A lock nut at the tail of a spindle clamps all bearing inner rings in one stack. This part carries the clamp from the rear bearings to the front ones. Lengths start at the front bearing's rear face.

- Shaft: 35 mm to 6 mm, 34 mm to 63.5 mm, then a step down to a 30.01 mm seat. The first 2.5 mm of that seat are relieved to 29.4 mm.
- Rear inner ring: face at 70 mm, to be touched below 37.2 mm diameter.
- Front inner ring: to be touched below 43.2 mm.
- The clamp must not end on the shaft's step.
- Housing passage round it: 56 mm.
- It turns at 6,000 rpm and should run true.
- 1,500 a year.

Two journal sizes call for two bores. The tube is 35.04 mm inside for most of its length and closes to 30.04 mm in a 5 mm lip at the rear. Each bore sits on its own journal, so both ends are centred and the tube adds little unbalance.

The lip begins 1.5 mm behind the shaft's step. The nut's force therefore reaches the front bearings instead of stopping on the shaft.

Outside it is 43 mm, giving a 4 mm wall. The last 3 mm taper to 37 mm to suit the smaller rear ring. Both end faces keep an area of about 365 mm².

It is turned from C45 tube, with both bores and the outside in one chucking. The ends are then ground parallel, because a tilted face would bend the shaft when clamped.

The model, in build123d:

```python
"""Spacer tube."""

from build123d import *

EDGE = 0.5
FRONT_D = 35
REAR_D = 30
FRONT_LAND = 43
REAR_LAND = 37
TUBE_L = 70
TUBE_LIP = 5
PLAY = 0.04  # each bore is larger than its journal's nominal size by this
RING_BORE = FRONT_D + PLAY
TUBE_OUTSIDE = [(FRONT_LAND - 2 * EDGE, 0), (FRONT_LAND, EDGE), (FRONT_LAND, TUBE_L - (FRONT_LAND - REAR_LAND) / 2), (REAR_LAND, TUBE_L)]
TUBE_INSIDE = [(REAR_D + PLAY, TUBE_L), (REAR_D + PLAY, TUBE_L - TUBE_LIP), (RING_BORE, TUBE_L - TUBE_LIP), (RING_BORE, EDGE), (RING_BORE + 2 * EDGE, 0)]
outline = TUBE_OUTSIDE + TUBE_INSIDE

with BuildPart() as part:
    with BuildSketch(Plane.XZ):
        Polygon(*[(d / 2, z) for d, z in outline], align=None)
    revolve(axis=Axis.Z)

result = part.part
```
